Two opposed blades hold wafers by vacuum on an exchange robot. This block carries them on a turning hub. Heights count from the hub's top, lengths from its axis along the blades.

- Blades: undersides at 11 mm, roots up to 58 mm wide and 2.6 to 3 mm thick. Each locates on 2.5 mm pins at 11 and 33 mm; its vacuum port is at 21.5 mm.
- Clamps: one 62 mm wide plate a blade, with four M4 screws on 34 mm across × 20 mm along, centred on the port. Without a blade it must rest clear of the pins.
- Hub: 18 mm H8 bore; four M3 threads on a 23.5 mm circle, at 45° to the blades.
- Vacuum: two separate channels, -80 kPa, from ports at ±3.5 mm in a face at -2 mm. Their 1.5 mm O-rings lie 1 mm deep and need 23% squeeze.
- Load: 6.5 N at 190 mm.
- Clean room; 60 a year.

The block is swung and lifted at every exchange, so it is milled from aluminium 6061-T6, 62 × 78 mm and 11 mm thick under the blades.

- Each seat is 59 mm wide, so the pins locate the blade and not the lips. The lips are 2.5 mm high: below the thinnest blade, which is therefore gripped, but above the pins, which stand 2.3 mm. An empty clamp rests on them.
- The spigot is 1.85 mm long and stops 0.15 mm above the ports' face. That squeezes the O-rings by (1.5 - 1.15) / 1.5 = 23%.
- Each channel is a 2.8 mm hole, gun drilled from the end and plugged. At 3 mm height it keeps at least 1.5 mm of metal below it and 1.1 mm up to the pin holes. The two channels stay 5 mm apart at the spigot.
- At each blade port a seat 1.1 mm deep squeezes a 1.5 mm O-ring by 27%.
- The M3 heads are sunk below the seat, so the blades lie flat.

The part in FreeCAD (millimetres):

```python
"""Head block. Two blade seats between lips, each with a drilled vacuum passage from the spigot."""

import FreeCAD as App
import Part
from FreeCAD import Vector
from math import cos, radians, sin

UP = Vector(0, 0, 1)
DOWN = Vector(0, 0, -1)
PITCH = {2: 0.4, 3: 0.5, 4: 0.7, 5: 0.8}
CLEAR = {2: 2.4, 3: 3.4, 4: 4.5, 5: 5.5}
COUNTERBORE = {3: 6.5, 4: 8, 5: 10}
SINK = {3: 3.5, 4: 4.5, 5: 5.5}
PRESS = 0.02  # pin holes are reamed this much under
REAM_STOCK, DRILL_POINT, LEAD_IN = 0.2, 0.3, 0.5  # the point of a 118 degree drill is 0.3 diameters long
HEAD_W = 62
HEAD_L = 78
SEAT_H = 11
LIP_W = 1.5
LIP_H = 2.5
CLAMP_T = 6.5
CLAMP_HOLES = (34, 20)
CLAMP_Y = 21.5
CLAMP_THREAD_L = 6.5
HEAD_H = SEAT_H + LIP_H + CLAMP_T
HUB_PCD = 23.5
PASSAGE_Z, PASSAGE_PLUG_D = 3, 3
PASSAGE_D, PASSAGE_PLUG_L, BLADE_PORT_D = PASSAGE_PLUG_D - REAM_STOCK, 6, 2
BLADE_PIN_D = 2.5
BLADE_PIN_DEPTH = 3.7
BLADE_PIN_Y = (-33, -11, 11, 33)
ORING_SEAT_D = 7
ORING_DEPTH = 1.1
HUB_SEAT_D, HUB_SEAT_L = 18, 8
ADAPTER_H = 6
ADAPTER_GAP = 0.15
SPIGOT_D, SPIGOT_L = HUB_SEAT_D - 0.04, HUB_SEAT_L - ADAPTER_H - ADAPTER_GAP
BARB_Y = 3.5


def polar(radius, angle):
    return radius * cos(radians(angle)), radius * sin(radians(angle))


def bolt_circle(diameter, start=45, count=4):
    return [polar(diameter / 2, start + 360 * k / count) for k in range(count)]


def corners(length, width):
    return [(u * length / 2, v * width / 2) for u in (-1, 1) for v in (-1, 1)]


def drill(part, points, way, diameter, depth):
    return part.cut([Part.makeCylinder(diameter / 2, depth, point, way) for point in points])


def blind(part, points, way, diameter, depth):
    """Holes that end in the drill's point."""
    part = drill(part, points, way, diameter, depth)
    return part.cut([
        Part.makeCone(diameter / 2, 0, DRILL_POINT * diameter, point + way * depth, way)
        for point in points
    ])


def tap(part, points, way, size, depth):
    """Blind threads, drilled three pitches deeper."""
    part = blind(part, points, way, size - PITCH[size], depth + 3 * PITCH[size])
    return drill(part, points, way, size, depth)


def ream(part, points, way, diameter, depth):
    """Blind pin holes, drilled 1 deeper."""
    part = blind(part, points, way, round(diameter - REAM_STOCK, 1), depth + 1)
    return drill(part, points, way, diameter, depth)


def counterbore(part, points, way, size, depth, through):
    part = drill(part, points, way, CLEAR[size], through)
    return drill(part, points, way, COUNTERBORE[size], depth)


head = Part.makeBox(HEAD_W, HEAD_L, SEAT_H + LIP_H, Vector(-HEAD_W / 2, -HEAD_L / 2, 0))
head = head.cut(Part.makeBox(HEAD_W - 2 * LIP_W, HEAD_L, HEAD_H - SEAT_H,
                             Vector(LIP_W - HEAD_W / 2, -HEAD_L / 2, SEAT_H)))
head = head.multiFuse([
    Part.makeCone(SPIGOT_D / 2 - LEAD_IN, SPIGOT_D / 2, LEAD_IN, Vector(0, 0, -SPIGOT_L)),
    Part.makeCylinder(SPIGOT_D / 2, SPIGOT_L - LEAD_IN, Vector(0, 0, LEAD_IN - SPIGOT_L)),
]).removeSplitter()

head = counterbore(head, [Vector(x, y, SEAT_H) for x, y in bolt_circle(HUB_PCD)], DOWN, 3, SINK[3], SEAT_H)
head = ream(head, [Vector(0, y, SEAT_H) for y in BLADE_PIN_Y], DOWN, BLADE_PIN_D - PRESS, BLADE_PIN_DEPTH)
for side in (-1, 1):
    clamp_holes = [Vector(x, side * CLAMP_Y + y, SEAT_H) for x, y in corners(*CLAMP_HOLES)]
    head = tap(head, clamp_holes, DOWN, 4, CLAMP_THREAD_L)
    mouth, inward = [Vector(0, side * HEAD_L / 2, PASSAGE_Z)], Vector(0, -side, 0)
    head = drill(head, mouth, inward, PASSAGE_D, HEAD_L / 2 - BARB_Y)
    head = drill(head, mouth, inward, PASSAGE_PLUG_D - PRESS, PASSAGE_PLUG_L)
    head = blind(head, [Vector(0, side * BARB_Y, -SPIGOT_L)], UP, BLADE_PORT_D, SPIGOT_L + PASSAGE_Z + 1.5)
    head = drill(head, [Vector(0, side * CLAMP_Y, SEAT_H)], DOWN, BLADE_PORT_D, SEAT_H - PASSAGE_Z)
    head = drill(head, [Vector(0, side * CLAMP_Y, SEAT_H)], DOWN, ORING_SEAT_D, ORING_DEPTH)

result = head.removeSplitter()
Part.show(result)
```
